Job: line the socket in which the nose of a longboard truck's hanger turns, so that aluminium never rubs on aluminium.

Take the centre of the nose's ball as datum. The socket is a 16.0 mm bore in the baseplate, with a hemispherical bottom about that centre and a straight part that runs 6 mm up to the mouth. The nose is a round pin, 10.12 mm over its paint, ending in a hemisphere about the same centre. It turns 33° each way and rocks slightly as the truck's springing gives.

Ordinary riding pushes the pin in with 940 N; a landing reaches 2,500 N, with 1,280 N sideways. Water and grit can reach the mouth. The liner should go in by hand, stay there when the pin is drawn out, and let the pin turn freely. We need 60,000 a year.

The liner has to give a little, stand grit and grip its socket, so it is injection moulded in TPU, parted and gated at the rim.

It follows both neighbours: a straight sleeve 6 mm long on a hemispherical bottom, with an even wall of 2.8 mm, which fills and cools evenly.

The fit is the real choice. Outside it is moulded at 16.3 mm, 0.3 mm over the bore, so it holds itself in. Pressing it in closes the inside. With the wall's area unchanged, a 10.65 mm bore shrinks to √(16² − 16.3² + 10.65²) = 10.18 mm. That leaves 0.06 mm over the 10.12 mm pin: free to turn, with little rattle.

Ordinary thrust gives 940 / 79 mm² = 12 MPa on the bottom, and a landing 32 MPa. The socket backs the liner all round, so it can bulge only at the mouth. Its life under landings is to be tested.

The model, in CadQuery:

```python
"""Pivot cup. Origin at the centre of the pivot's ball, mouth up."""

import cadquery as cq

CUP_X = 38
CUP_D = 16
PIVOT_D, BALL_X = 10, 44  # a round pin with a round nose, as thick as it can be die-cast solid
CUP_GRIP, CUP_PLAY = 0.3, 0.65  # as moulded; pressed into its bore, the cup closes to 0.06 over the coated pivot
CUP_DEPTH = BALL_X - CUP_X


def cup_bore(d):
    """A round-bottomed plug, from a radius below the centre of the pivot's ball up to the cup face."""
    return (
        cq.Workplane("XZ")
        .moveTo(0, -d / 2)
        .lineTo(0, CUP_DEPTH)
        .lineTo(d / 2, CUP_DEPTH)
        .lineTo(d / 2, 0)
        .tangentArcPoint((0, -d / 2), relative=False)
        .close()
        .revolve(360, (0, 0), (0, 1))
    )


cup = cup_bore(CUP_D + CUP_GRIP).cut(cup_bore(PIVOT_D + CUP_PLAY))

result = cup
```
